At the free end of a small linear slide, this piece steadies the tip of a 5 mm ball screw. It takes no thrust. Measure from the base's top face, the rail's centreline and the slide's front face.

The guide rail, 7 mm wide and 4.8 mm high, runs right through under the piece, and its flank sets the piece's sideways position. Two M2.5 screws come up through the base, 13.5 mm apart and 3.5 mm from the front, and stand 3.8 mm above it. A 683 bearing (3 × 7 × 3 mm) sits on the screw's journal, which runs from 0.3 to 5 mm behind the front face; the 5 mm thread starts there. The screw's axis is 15 mm up and may lie 0.05 mm to one side: the motor bracket at its other end has the same notch as this piece, and is held against one flank of the rail.

Moving screw heads come within 7.5 mm of the front face. A load plate passes overhead at 22.3 mm. Width up to 22 mm. Clean indoor air; 500 a year.

I mill it from 6061-T6 bar and anodise it, because the outline, notch and bearing seat can all be cut along one axis.

The thickness of 6 mm is a 1.5 mm recess, the 3 mm bearing and a 1.5 mm lip behind it. That leaves 1.5 mm to the moving screw heads. The lip's 6.5 mm hole clears the thread. The seat is 7.1 mm, not a close fit, so that the bearing can centre on the screw while its retaining compound sets. Its play of 0.05 mm all round takes up small errors only. The 0.05 mm offset is met by holding the piece against the same flank of the rail as the motor bracket while its screws are tightened. Against the other flank the seat would lie 0.1 mm off the screw, twice what the play allows.

The top is an arch of 7 mm radius about the screw. It ends at 22 mm, 0.3 mm under the load plate, and leaves 3.4 mm of wall round the bearing. The shoulders are 11 mm high and hold M2.5 threads 4.5 mm deep.

The notch is 7.1 mm wide and 4.9 mm high, so the piece stands on the base and not on the rail. Reliefs of 2.5 mm clear the rail's top corners.

The part in build123d (millimetres):

```python
"""Front support."""

from math import radians, tan
from build123d import *

WIDTH = 20
AXIS_Z = 20
EDGE = 0.2  # edge break
LEAD_IN = 0.3
PITCH = {1.4: 0.3, 2: 0.4, 2.5: 0.45, 8: 0.5}  # the M8 is a fine thread
DRILL_POINT = 140
BASE_T = 5
FOOT_X = 6.75
FOOT_TAP = (2.5, 4.5, 5.2)  # thread, tapped depth, drilled depth
RAIL_W = 7
AXIS_H = AXIS_Z - BASE_T
NOTCH_PLAY = 0.1  # the widest rail enters the narrowest notch
NOTCH_W, NOTCH_H, RELIEF_D = RAIL_W + NOTCH_PLAY, 4.9, 2.5
SUPPORT_T, SHOULDER_H, ARCH_R, SHOULDER_R, NECK_R = 6, 11, 7, 1, 1.3
TIP_BEARING = (3, 7, 3, 4.3)  # 683ZZ: bore, outside, width, inner ring
TIP_RECESS = 1.5
TIP_SEAT_D = TIP_BEARING[1] + 0.1  # the bearing centres on the screw while its retaining compound sets
TIP_SEAT_DEPTH = TIP_RECESS + TIP_BEARING[2]
SUPPORT_LIP_D, SUPPORT_FOOT_Y = 6.5, 3.5
FROM_FOOT = (Align.CENTER, Align.MIN)


def fore(y, x=0, z=AXIS_Z):
    """A place whose Z points to the front."""
    return Location((x, y, z), (90, 0, 0))


def turned(*profile):
    """A solid of revolution about Z from (radius, z) corners."""
    with BuildPart() as solid:
        with BuildSketch(Plane.XZ):
            with BuildLine():
                Polyline(*profile, close=True)
            make_face()
        revolve(axis=Axis.Z)
    return solid.part


def tapped_hole(d, thread, drilled, angle=DRILL_POINT):
    """The room of a blind tapped hole that runs down from z = 0."""
    core = (d - PITCH[d]) / 2
    point = core * tan(radians(90 - angle / 2))
    return turned((0, 0), (d / 2, 0), (d / 2, -thread), (core, -thread), (core, -drilled), (0, -drilled - point))


def seat(d, depth, lead_in=LEAD_IN):
    """The room of a flat-bottomed bore with a lead-in, down from z = 0."""
    return turned((0, 0), (d / 2 + lead_in, 0), (d / 2, -lead_in), (d / 2, -depth), (0, -depth))


def rail_notch():
    """Fits the MGN7 rail's width."""
    with BuildSketch(Plane.XZ) as notch:
        Rectangle(NOTCH_W, NOTCH_H, align=FROM_FOOT)
        Trapezoid(NOTCH_W + 2 * LEAD_IN, LEAD_IN, 45, align=FROM_FOOT)
        with Locations((-NOTCH_W / 2, NOTCH_H), (NOTCH_W / 2, NOTCH_H)):
            Circle(RELIEF_D / 2)
    return notch.sketch


with BuildPart() as support:
    with BuildSketch(Plane.XZ) as outline:
        Rectangle(WIDTH, SHOULDER_H, align=FROM_FOOT)
        Rectangle(2 * ARCH_R, AXIS_H, align=FROM_FOOT)
        with Locations((0, AXIS_H)):
            Circle(ARCH_R)
        shoulders = outline.vertices().filter_by_position(Axis.Y, SHOULDER_H - EDGE, SHOULDER_H + EDGE).sort_by(Axis.X)
        fillet([shoulders[0], shoulders[3]], SHOULDER_R)
        fillet([v for v in outline.vertices() if abs(abs(v.X) - ARCH_R) + abs(v.Y - SHOULDER_H) < EDGE], NECK_R)
    extrude(amount=-SUPPORT_T)
    chamfer(support.edges().filter_by(Plane.XZ), EDGE)
    extrude(rail_notch(), SUPPORT_T, dir=(0, 1, 0), mode=Mode.SUBTRACT)
    with Locations(fore(0, z=AXIS_H)):
        add(seat(TIP_SEAT_D, TIP_SEAT_DEPTH, EDGE), mode=Mode.SUBTRACT)  # for a bonded 683 bearing
        Hole(SUPPORT_LIP_D / 2)
    with Locations(*[Location((x, SUPPORT_FOOT_Y, 0), (180, 0, 0)) for x in (-FOOT_X, FOOT_X)]):
        add(tapped_hole(*FOOT_TAP), mode=Mode.SUBTRACT)

result = support.part
```
